An upright plate at the left end of a saw's blade shaft. It carries the cast cover over the shaft's end. Positions are in mm from the shaft's centre.

- It is welded to the edge of a 5 mm deck whose top is 41.5 above the shaft. That edge runs from 76 behind the shaft to 76 ahead of it. The belt's opening in the deck leaves all but the front 42 of it on a strip 12 wide, free at its rear end.
- The cover fixes with three M8 screws, put in from outside, at (−51, 54), (51, 54) and (0, 97.5).
- The shaft passes through. An endless belt, 34.3 in radius over its back, must go on and off the pulley inboard without the shaft being unbolted.
- Load: the weight of the cover, and of the 2 mm belt pan clamped behind it, under engine vibration. When the blade is moved to this end of the shaft, the blade guard, about 3 kg, hangs here instead of the cover, its middle 33 outside the plate.
- Wet slurry, 800 a year.

The belt settles the middle of this plate. An arch 73 mm wide, centred on the shaft and open at the bottom, leaves 2.2 mm beyond the belt's back, so the belt slides through with the shaft in place.

The screws come from outside, so the plate itself is tapped and nobody has to hold nuts behind it. At 8 mm thick it gives M8 one diameter of thread. Mild steel is enough, even for the blade guard: ten times its 3 kg is 300 N. If the front 42 mm of the edge holds it alone, that 42 x 8 mm section sees about 27 N/mm² from the load hanging 40 mm out and 13 from its hanging up to 100 mm behind, 40 in all against a yield of 235. It also welds to the deck.

The blank is laser cut, 152 mm wide to match the deck's edge. It narrows to 51 mm at the top, following the three screws and leaving 9 mm of metal above the upper hole. Its bottom edge is 9.5 mm below the shaft's centre.

The model, in FreeCAD:

```python
"""Cheek. The left one; the belt slides through its arch onto the pulley."""

import FreeCAD as App
import Part
from FreeCAD import Vector

PLATE = 5
CHEEK_T = 8
DECK_Z = 66
NOSE_X = (295, 447)
NOSE_Z = 15
SHAFT_X = 371
BLOCK_H = 36.5
SHAFT_Z = DECK_Z - PLATE - BLOCK_H
GUARD_HOLES = [(-51, 54), (0, 97.5), (51, 54)]  # from the blade shaft


def cheek_outline():
    half, low = NOSE_X[1] - SHAFT_X, NOSE_Z - SHAFT_Z
    return [(-half, low), (half, low), (half, 60), (25.5, 110.5), (-25.5, 110.5), (-half, 60)]


hole = 8

arch_top = Part.Arc(Vector(BLOCK_H, 0, 0), Vector(0, BLOCK_H, 0), Vector(-BLOCK_H, 0, 0)).toShape()
arch_legs = Part.makePolygon([
    Vector(-BLOCK_H, 0, 0),
    Vector(-BLOCK_H, -40, 0),
    Vector(BLOCK_H, -40, 0),
    Vector(BLOCK_H, 0, 0),
])
arch_cut = Part.Face(Part.Wire([arch_top] + arch_legs.Edges)).extrude(Vector(0, 0, CHEEK_T))
guard_holes = [Part.makeCylinder(hole / 2, CHEEK_T, Vector(x, y, 0)) for x, y in GUARD_HOLES]

points = [Vector(x, y, 0) for x, y in cheek_outline()]
cheek = Part.Face(Part.makePolygon(points + points[:1])).extrude(Vector(0, 0, CHEEK_T))
corners = [e for e in cheek.Edges if e.BoundBox.ZLength > CHEEK_T / 2]
result = cheek.makeFillet(3, corners).cut([arch_cut] + guard_holes)

Part.show(result)
```
